- Job: hang a rocking wheel carrier under a robot's deck. One per side, 4,000 a year; the same piece should serve left and right.
- Datum: centre of its top face, on the deck's underside; x toward the wheel, z up, y to the rear on the left side and to the front on the right.
- Deck: M6 screws at (-13, -15) and (13, 15); 4 mm dowels at (13, -15) and (-13, 15).
- Carrier: 42 mm wide over its bushes, on a 12 mm pin along x at z = -147. It swings -8° to 5.5°.
- A 25 mm round solenoid sits on the side away from the wheel at z = -52, held by M4 screws 18 above and below. Its 10 mm bolt reaches 17 mm from its seat, to stop the carrier, and takes 300 N along y.
- A steel angle steadies the foot on the plane x = -33.25: four M4 at y = ±17.5, z = -115 and -129.
- Load at the pin: 260 N upward, 780 N in bumps. Of this the tyre brings 147 N, 440 N in bumps, at x = 62.
- The wheel turns beyond x = 32.

Two long cheeks joined at the top suit a hollow extrusion: the profile gives cheeks and ribs at once, and only the walls between the cheeks are milled away below a 12 mm head. I use 6061-T6.

The gap is 42.5 mm, which leaves the carrier 0.5 mm of play. Each cheek is 7 mm thick, so the pin's seats lie 49.5 mm apart. The tyre stands 62 mm out, so in a bump the cheek next to the wheel takes 780/2 + 440 × 62/49.5 = 941 N, which presses its seat with 941/(7 × 12) = 11.2 MPa. That is little for 6061-T6. The cheeks end 28.25 mm from the middle, short of the wheel.

Two ribs, 5 mm high, run down the inner cheek. They bring the steel angle's seat out to its plane and give its M4 screws 12 mm of thread. They stand 26 mm apart, so the 25 mm solenoid fits between them. Its bolt passes a 10.2 mm hole that takes the side load off the solenoid.

Pin seats and dowel holes are reamed in one jig, because together they set the wheel's direction. Turned by 180°, the fork fits the other side.

The model, in CadQuery:

```python
"""Pivot fork."""

import cadquery as cq

SIDES = (-1, 1)
CORNERS = [(-1, -1), (1, -1), (-1, 1), (1, 1)]
BOLT_PITCH = 36
BOLT_HOLE = 10.2
DECK_Z = 192
PIVOT_Z = 45
PIVOT_D = 12
CARRIER_L = 40
CHORD = 12
LUG_R = 14
PARK_Z = 140
FACE_STOCK = 1
BUSH = (14, 12, 20, 1)  # outside, length, flange, its thickness
FORK_GAP, FORK_WALL, FORK_L, FORK_H = CARRIER_L + 2 * BUSH[3] + 0.5, 7, 44, DECK_Z - PIVOT_Z + LUG_R
FORK_RIB, FORK_CORE, FORK_ROOT = (5, 9), 18, 5.5  # two ribs along the inner cheek, the extrusion's hollow, and the corners of the milled gap
FORK_W, FORK_BORE = FORK_GAP + 2 * FORK_WALL, PIVOT_D + 0.02
FORK_SCREWS, FORK_DOWELS = [(s * 13, s * 15) for s in SIDES], [(-s * 13, s * 15) for s in SIDES]
DOWEL_SEAT = 3.98
TIE_Z = 70
TIE_PITCH = (14, FORK_L - FORK_RIB[1])


def grid(at, pitch):
    return [(at[0] + sx * pitch[0] / 2, at[1] + sy * pitch[1] / 2) for sx, sy in CORNERS]


TIE_SEATS = grid((TIE_Z - DECK_Z, 0), TIE_PITCH)
PARK_SEAT = (-FORK_W / 2, 0, PARK_Z - DECK_Z)
BOLT_HOLES = [(s * BOLT_PITCH / 2, 0) for s in SIDES]


def fork_extrusion():
    """The pivot fork's extrusion, hanging from its deck."""
    ribs = (
        cq.Workplane("XY")
        .pushPoints([(-(FORK_W + FORK_RIB[0]) / 2, s * TIE_PITCH[1] / 2) for s in SIDES])
        .rect(*FORK_RIB)
        .extrude(-FORK_H)
    )
    hollow = cq.Workplane("XY").rect(FORK_GAP - FACE_STOCK, FORK_CORE).extrude(-FORK_H)
    return (
        cq.Workplane("XY")
        .rect(FORK_W, FORK_L)
        .extrude(-FORK_H)
        .union(ribs)
        .cut(hollow)
        .edges("|Z")
        .fillet(0.5)
    )


gap = (
    cq.Workplane("XY")
    .box(FORK_GAP, FORK_L, FORK_H, centered=(True, True, False))
    .edges("|Y")
    .fillet(FORK_ROOT)
    .translate((0, 0, -CHORD - FORK_H))
)
fork = fork_extrusion().cut(gap)

for side, s in zip(("ZY", "YZ"), SIDES):  # reamed in line
    fork = (
        fork.copyWorkplane(cq.Workplane(side, origin=(s * FORK_W / 2, 0, PIVOT_Z - DECK_Z)))
        .pushPoints([(0, 0)])
        .cskHole(FORK_BORE, FORK_BORE + 0.6, 90, depth=FORK_W / 2)
    )

fork = (
    fork.copyWorkplane(cq.Workplane("XY"))
    .pushPoints(FORK_SCREWS)  # tapped
    .hole(6, CHORD + FORK_ROOT)
    .copyWorkplane(cq.Workplane("XY"))
    .pushPoints(FORK_DOWELS)
    .hole(DOWEL_SEAT, CHORD + FORK_ROOT)
    .copyWorkplane(cq.Workplane("ZY", origin=(-FORK_W / 2 - FORK_RIB[0], 0, 0)))
    .pushPoints(TIE_SEATS)  # tapped
    .hole(4, FORK_RIB[0] + FORK_WALL)
    .copyWorkplane(cq.Workplane("ZY", origin=PARK_SEAT))
    .pushPoints([(0, 0)])
    .hole(BOLT_HOLE, FORK_WALL)
    .copyWorkplane(cq.Workplane("ZY", origin=PARK_SEAT))
    .pushPoints(BOLT_HOLES)  # tapped
    .hole(4, FORK_WALL)
)

result = fork
```
